- Job: a hard edge for a hatch opening in a soft foam fuselage. A camera of 102 × 62 × 48 passes through it at every hire, and a lift-off lid closes on it.
- Datum: centre of the lid's rear edge, on the face where the lid rests.
- Lid: 170 long, 112 wide, and 130 wide over two side lugs that lie 30 to 96 ahead of the datum.
- Recess in the foam: the lid's outline plus 1 all round, 2 deep. Below it the foam opening is 152.6 × 94.6, centred 85 ahead of the datum.
- Lid magnets: 8 in diameter, 2 thick, 48 ahead of the datum and 57 to each side. The rim holds their partners.
- Camera's seat, below the opening: the 102 runs fore and aft, centred 106 ahead of the datum. A tray behind it, with its front edge 50 ahead of the datum, keeps the camera from going down further back.
- Loads: fingers, camera knocks, the magnets' pull.
- Sun through an open hatch; showers. 2,000 a year.

Bare foam would crumble where the camera and fingers rub, so this is a thin plastic frame. ABS is tough and bonds well, and injection moulding gives the lugged outline in one shot.

The flange is 2 thick, to fill the recess flush, and stands 0.3 short of the foam all round. A lip goes 3 further down and covers the edge of the opening. It is about 1.5 thick and slightly thicker at the bottom, from the draft of the inner face. That leaves about 149 × 91 clear. The camera goes down to its seat 21 ahead of the opening's centre, so it has 14 mm on each side but only about 2.4 in front.

Two through holes of 8.1 take the magnets. A magnet is as thick as the flange, so its top lies flush and meets its partner in the lid. A 0.75 fillet under the flange eases the corner where the lip would tear off.

The model, in build123d:

```python
"""Rear rim."""

from build123d import *

DRAFT = 1.5  # degrees, on the inner face
SEAM = 0.3  # room round what is let into foam
BOND = 0.1  # play of a glued seat
WALL = 1.5  # thickness of the lip
SIDES = (1, -1)  # right, left
DOWNWARD = Plane((0, 0, 0), x_dir=(1, 0, 0), z_dir=(0, 0, -1))
HATCHES = {"front": (Location((460, 0, 172), (0, -7, 0)), 345, 110, 110, 255, 126, (125, 240)),
           "rear": (Location((712, 0, 172)), 170, 112, 74, 140, 130, (122,))}
HATCH_R, HATCH_GAP, LEDGE, RIM, RIM_LIP = 12, 1, 9, 2, 3
MAGNET_D = 8
MAGNET_INSET = 8


def hatch_outline(which, more=0):
    _, length, width, lug_from, lug_to, over_lugs, _ = HATCHES[which]
    step = (over_lugs - width) / 2
    edge = [(0, width / 2), (lug_to - length + step / 2, width / 2), (lug_to - length, over_lugs / 2),
            (lug_from - length, over_lugs / 2), (lug_from - length - step / 2, width / 2), (-length, width / 2)]
    with BuildSketch() as outline:
        Polygon(*edge, *((x, -y) for x, y in reversed(edge)), align=None)
        fillet(outline.vertices().filter_by(lambda v: 1 - length < v.X < -1), 3)
        fillet(outline.vertices().filter_by(lambda v: not 1 - length < v.X < -1), HATCH_R)
        if more:
            offset(amount=more)
    return outline.sketch


def hatch_opening(which, more=0):
    _, length, width, *_ = HATCHES[which]
    with BuildSketch() as outline:
        with Locations((-length / 2, 0)):
            RectangleRounded(length - 2 * (LEDGE - more), width - 2 * (LEDGE - more), HATCH_R / 2 + more)
    return outline.sketch


def magnet_spots(which):
    _, length, _, _, _, over_lugs, along = HATCHES[which]
    return [(x - length, side * (over_lugs / 2 - MAGNET_INSET)) for x in along for side in SIDES]


def rim_room(which):
    with BuildPart() as room:
        extrude(DOWNWARD * hatch_opening(which, -WALL), RIM + RIM_LIP, taper=DRAFT)
    return room.part


which = "rear"

with BuildPart() as frame:
    extrude(hatch_outline(which, HATCH_GAP - SEAM), -RIM)
    extrude(hatch_opening(which), -RIM - RIM_LIP)
    fillet(frame.faces().filter_by(Axis.Z).sort_by(Axis.Z)[1].inner_wires()[0].edges(), WALL / 2)
    add(rim_room(which), mode=Mode.SUBTRACT)
    with Locations(*magnet_spots(which)):
        Hole((MAGNET_D + BOND) / 2)

result = frame.part
```
